A six-key hand control for a laboratory robot needs a bottom. It is held in the hand, or left standing on a flat deck. Datum: the middle of the key board.

- The key board is 66 × 44 mm, with 3.2 mm holes at ±29, ±18. A 3 mm frame lies between it and the bottom.
- M3 screws 12 mm long come down through the 1.6 mm board and the frame.
- A ribbon plug, 17 × 6 mm, hangs 11 mm below the board's underside at (0, 17.5). The ribbon leaves toward +y.
- Four stick-on rubber feet, 8 mm across and 2 mm high, go underneath at ±21, ±15.
- It takes thumb pressure on the keys, indoors.
- Four are made a year.

Everything here is a flat outline with holes, so the base is cut by laser from acrylic sheet.

The thickness of 8 mm answers two needs. The screws have 12 - 1.6 - 3 = 7.4 mm left for the base, so they get a long thread and still end 0.6 mm short of the underside. And with the 3 mm frame it makes 11 mm, so the ribbon plug ends flush with the bottom and the feet keep it off the deck.

A notch 24 mm wide and 10 mm deep in the +y edge lets the plug in, with 3.5 mm to spare on each side. It stays clear of the feet.

The outline follows the board, with 4 mm corners. The four holes are drilled and tapped M3 right through, so no nuts are needed.

The model, in FreeCAD:

```python
"""Keypad base. The origin is on its underside, 11 mm below the underside of the key board and in line with the board's middle; z points up to the keys."""

import FreeCAD as App
import Part
from FreeCAD import Vector

BOARDS = {"controller": (88, 104, 39, 47), "sensor": (92, 104, 39, 47), "power": (72, 56, 32, 24), "regulator": (72, 47, 32, 19.5), "switch": (47, 72, 19.5, 32),
          "driver": (66, 60, 29, 26), "keypad": (66, 44, 29, 18)}
KEYPAD_BASE_T = 8
KEYPAD_CORNER = 4
KEYPAD_NOTCH = (24, 10)  # room for the ribbon's plug


def screw_holes(name):
    return [(x * BOARDS[name][2], y * BOARDS[name][3]) for x in (-1, 1) for y in (-1, 1)]


def rounded_block(length, width, y):
    """A block KEYPAD_BASE_T thick with rounded upright edges, its underside centred on (0, y, 0)."""
    block = Part.makeBox(length, width, KEYPAD_BASE_T, Vector(-length / 2, y - width / 2, 0))
    upright = [e for e in block.Edges if abs(e.Vertexes[0].Z - e.Vertexes[1].Z) > KEYPAD_BASE_T / 2]
    return block.makeFillet(KEYPAD_CORNER, upright)


length, width = BOARDS["keypad"][:2]
base = rounded_block(length, width, 0)
base = base.cut(rounded_block(KEYPAD_NOTCH[0], 2 * KEYPAD_NOTCH[1], width / 2))
for x, y in screw_holes("keypad"):
    base = base.cut(Part.makeCylinder(3 / 2, KEYPAD_BASE_T + 2, Vector(x, y, -1)))

result = base.removeSplitter()
Part.show(result)
```
